A decoy deer's wagging tail is a foam core fixed to a small plate. I want something inside that keeps the lower tail attached if the foam cracks. Datum: the tail's turning axis where it leaves the body, x up, z rearward.

The plate lies between z = 13.5 and 19.5, and you can glue into a 3.2 mm hole through it at x = −38. The tail's front and rear faces, over its 0.8 mm hide, are at z = 2 and 33 there, 2 and 30 at x = −56, −12 and 18 at −94, −27 and 11 at −114, −37 and 16 at −225, −20 and 23 at −294; it ends at −338.

Once cracked, the loose part weighs up to 0.2 kg, centred 150 mm below the anchor, and the tail swings 45° to each side. Foam is poured round your part, and damp will reach it. 100 a year.

With the tail at rest at 45°, the loose part bends the wire below its anchor by up to 0.2 × 9.81 × sin 45° × 150 = 208 N mm. A 3 mm wire takes that at 208 / 2.65 = 79 MPa; a fast wag adds to it, which is to be tested. A 2 mm wire would reach 265 MPa, past the 235 MPa yield of mild steel.

The wire starts square to the plate and fills its full 6 mm thickness. It must be glued there, as its straight end could slide out of the hole. It then turns down and follows the step in the tail, staying inside the foam, and ends in a hook at x = −296, 42 mm short of the tip. The bends also key it into the foam, so a loose part that holds one of them can't slide off lengthwise. All lie in one plane with a 4 mm radius, which suits a simple bender. S235 bends easily, and zinc plating keeps rust out of the foam.

The hook turns rearward to z = 11, in the same plane and with the same radius, and has 11 mm of foam behind it. Without it, the wire would be straight for its last 174 mm, below the bend at x = −122, and a piece of tail that cracks off there would be held only by the foam's bond and could slide off. The last 40 mm of the tail, below the hook, have no wire in them.

The part in CadQuery (millimetres):

```python
"""Tail wire."""

import cadquery as cq

PLATE_Z = 13.5
WIRE_D = 3
WIRE_BEND_R = 4
WIRE_X = -38
WIRE = [(WIRE_X, 0, PLATE_Z), (WIRE_X, 0, 25), (-66, 0, 20), (-122, 0, -11), (-296, 0, -1), (-296, 0, 11)]  # ends in a hook

path = cq.Wire.makePolygon([cq.Vector(*p) for p in WIRE]).fillet(WIRE_BEND_R)
bent = cq.Workplane("XY", origin=WIRE[0]).circle(WIRE_D / 2).sweep(path)

result = bent
```
